Under a drone's belly, a payload of 5 kg rests on four rubber dampers, and this part holds the dampers up from below. From its centre, hangers with M4 threads come down at (±74, ±45) mm, and the dampers, also M4, stand at (±45, ±45) mm. The payload's own top plate, 61 mm square, has to pass up through the middle and sway there by 7 mm. At full thrust the load presses down with 118 N. Touchdowns faster than about 0.3 m/s run the dampers to their ends and can reach 650 N at 0.5 m/s. It hangs in the open, in rain; 200 a year.

The hangers and dampers lie on two lines, so two rails carry the load and the middle stays open. I cut the frame in one piece from 2.5 mm 6061-T6 by laser.

The rails are 14 mm wide with round ends. Two 6 mm cross strips keep them parallel; they take little load. Between them is a window of 84 × 76 mm, which gives the 61 mm plate at least 7.5 mm on every side.

Each damper presses with 29.5 N, 29 mm from its hanger. Beside the 4.5 mm hole that is 29.5 × 29 = 856 N mm on 9.9 mm³, or 86 MPa, well inside the 276 MPa of the alloy.

Landing is the weak point. If the rail ends can turn, the frame yields at about 380 N; the clamped hangers raise that, but I don't count on 650 N. I accept a light frame that has to be checked after a firm landing with full load. The inner corners have a 4 mm radius.

The part in build123d (millimetres):

```python
"""Damper frame. A payload's plate and its screws pass up through the window."""

from build123d import *

M4_CLEAR = 4.5
SADDLE_X = 74
MOUNT_T = 2.5
DAMPER_PITCH = 90
CUT = Mode.SUBTRACT


def square(pitch):
    return [(x * pitch / 2, y * pitch / 2) for x in (-1, 1) for y in (-1, 1)]


HANGERS = [(x * SADDLE_X, y * DAMPER_PITCH / 2) for x in (-1, 1) for y in (-1, 1)]

with BuildPart() as frame:
    with BuildSketch() as plan:
        with GridLocations(0, DAMPER_PITCH, 1, 2):
            SlotCenterToCenter(2 * SADDLE_X, 14)
        with GridLocations(DAMPER_PITCH, 0, 2, 1):
            Rectangle(6, DAMPER_PITCH)
        fillet(plan.vertices().filter_by(lambda v: abs(v.X) < SADDLE_X - 1), 4)
        with Locations(*HANGERS, *square(DAMPER_PITCH)):
            Circle(M4_CLEAR / 2, mode=CUT)
    extrude(amount=MOUNT_T)

result = frame.part
```
